For transport, a carrier grips the robot at two points on its shoulders and holds it fast. Design the fitting it grips. Each one stands in a round recess of the plastic top cover, whose flat floor is 48 mm across and 3 mm thick, with a 7.1 mm hole in the middle. Right under that hole is the end of an aluminium post, 12 mm across with a 0.5 mm chamfer and tapped M6, which leads down to the chassis. Take the recess floor as datum. The carrier's hooks come down beside the fitting and close in sideways, 4 mm above the floor; their tips are under 3 mm thick and need a ledge about 3 mm wide to pull on. In a 2 g jolt the 50 kg robot pulls with some 500 N on each fitting. People see and touch it every day. 4,000 a year.

Everything the hooks touch is round, so I turn the fitting from 6061 bar and anodise it against wear and finger marks.

The head is 36 mm across and its top lies 13 mm above the floor. Under it a neck of 30 mm diameter runs from 4 to 7 mm above the floor. That gives the hooks their 3 mm gap and 3 mm ledge. Below the neck the body flares to a 42 mm foot, which keeps the cover's floor down and still clears the 48 mm recess.

The pull must not go through the cover. An M6 screw runs down the middle into the post and clamps the fitting onto it. Its head sits in a 12 mm counterbore, 6 mm deep, so it ends flush. 500 N is little for an M6, but with a plain foot the joint wouldn't stay tight. At 6 N m the screw clamps with some 5 kN, and the post's end, 11 mm across inside its chamfer, would bear on only 55 mm² of the floor round the 7.1 mm hole: 90 MPa, where ABS yields at about 40. The plastic would give way and the screw work loose. So the foot has a spigot round the screw's bore, 9 mm across and 3 mm long, that stands on the post. Metal clamps metal, at 170 MPa against the 275 that 6061-T6 bears. The spigot needs a 10 mm hole in the cover instead of 7.1, which I ask of the cover's designer. If the floor is moulded a little thick, the post then meets only 16 mm² of it, which gives at some 0.7 kN, and the spigot still lands. Two shallow pockets, 20 x 6 mm and 3 mm deep, are milled into the top.

The model, in build123d:

```python
"""Round fitting."""

from build123d import *

CLEAR = {3: 3.4, 4: 4.5, 5: 5.5, 6: 6.6, 8: 9}  # clearance holes, ISO 273
FITTING_D = 36
FITTING_H, FITTING_NECK = 13, (4, 7)
FITTING_SPIGOT = (9, 3)  # diameter and length: it stands on the post, through a 10 mm hole in the cover, and takes the screw's clamping
FITTING_POCKET, FITTING_POCKET_Y = (20, 6, 3), 10.5  # two in each head: length, width, depth


def level(z):
    return Plane.XY.offset(z)


def turned(*profile):
    """The solid that a half section (radius, z) sweeps about z."""
    return Solid.revolve(Face(Wire.make_polygon([(r, 0, z) for r, z in profile])), 360, Axis.Z)


r, (low, high), (spigot, reach) = FITTING_D / 2, FITTING_NECK, FITTING_SPIGOT
with BuildPart() as fitting:
    add(turned((CLEAR[6] / 2, -reach), (spigot / 2, -reach), (spigot / 2, 0), (r + 3, 0), (r + 3, 2), (r - 3, low), (r - 3, high), (r, high), (r, FITTING_H - 1), (r - 1, FITTING_H), (6, FITTING_H), (6, high), (CLEAR[6] / 2, high)))
    with BuildSketch(level(FITTING_H)), Locations((0, FITTING_POCKET_Y), (0, -FITTING_POCKET_Y)):
        SlotOverall(*FITTING_POCKET[:2])
    extrude(amount=-FITTING_POCKET[2], mode=Mode.SUBTRACT)

result = fitting.part
```
